The tail of a drone must come off by hand, and this fitting ends each boom where it joins. The boom is a carbon tube, 25 mm outside and 23 mm inside. From the tail side comes a pilot 17.92 mm in diameter and 11 mm long behind a 28 mm flange, drawn up by a hand-turned collar with an M30 x 1 internal thread 16 mm long.

An electrical socket sits inside the fitting: its body is 13.9 mm in diameter and 13 mm long, with a flange 16 mm across and 1.2 mm thick. The mating plug's flange stands 1.2 mm beyond the pilot. Tail loads bend the joint with about 4 N m, and it is opened often, outdoors. Two per aircraft, forty a year.

Everything here is round and shares one axis, and the thread is undone often, so I turn it from 6061 bar and anodise it black.

The 14 mm nose carries the M30 x 1 thread. Its bore is 18 mm, which leaves the pilot 0.08 mm of play. The bore is 14 mm deep: 11 for the pilot, and 3 for the two connector flanges, which leaves 0.6 mm between them. Chamfers of 0.8 mm lead in both pilot and collar.

Behind the nose a 22.9 mm plug, 20 mm long, is bonded in the tube, and the step between them stops against the tube's end. A 14 mm bore runs on through the plug for the socket's body and its leads. The plug's wall is then 4.45 mm, but where it meets the nose the 18 mm bore leaves only 2.45 mm. The section modulus there is about 730 mm³, so 4 N m gives only 5.5 MPa. Connector and tube set these sizes, not strength.

The part in CadQuery (millimetres):

```python
"""Boom ferrule."""

import cadquery as cq

TUBE_BORE = 23
COLLAR_THREAD = 30
FERRULE_PLUG = 20
FERRULE_NOSE = 14
FERRULE_BORE = 14
PILOT_D = 18
PILOT_L = 11
PLUG_R, BORE_R, SOCKET_SEAT = TUBE_BORE / 2 - 0.05, FERRULE_BORE / 2, PILOT_L + 3
BOOM_FERRULE_END = FERRULE_NOSE + FERRULE_PLUG
BOOM_FERRULE_OUT = [(COLLAR_THREAD / 2 - 0.8, 0), (COLLAR_THREAD / 2, 0.8), (COLLAR_THREAD / 2, FERRULE_NOSE - 0.8), (COLLAR_THREAD / 2 - 0.8, FERRULE_NOSE),
                    (PLUG_R, FERRULE_NOSE), (PLUG_R, BOOM_FERRULE_END - 0.6), (PLUG_R - 0.6, BOOM_FERRULE_END)]
BOOM_FERRULE_IN = [(PILOT_D / 2 + 0.8, 0), (PILOT_D / 2, 0.8), (PILOT_D / 2, SOCKET_SEAT), (BORE_R, SOCKET_SEAT), (BORE_R, BOOM_FERRULE_END)]
profile = BOOM_FERRULE_OUT + BOOM_FERRULE_IN[::-1]

result = (
    cq.Workplane("XZ")
    .polyline(profile)
    .close()
    .revolve(360, (0, 0, 0), (0, 1, 0))
)
```
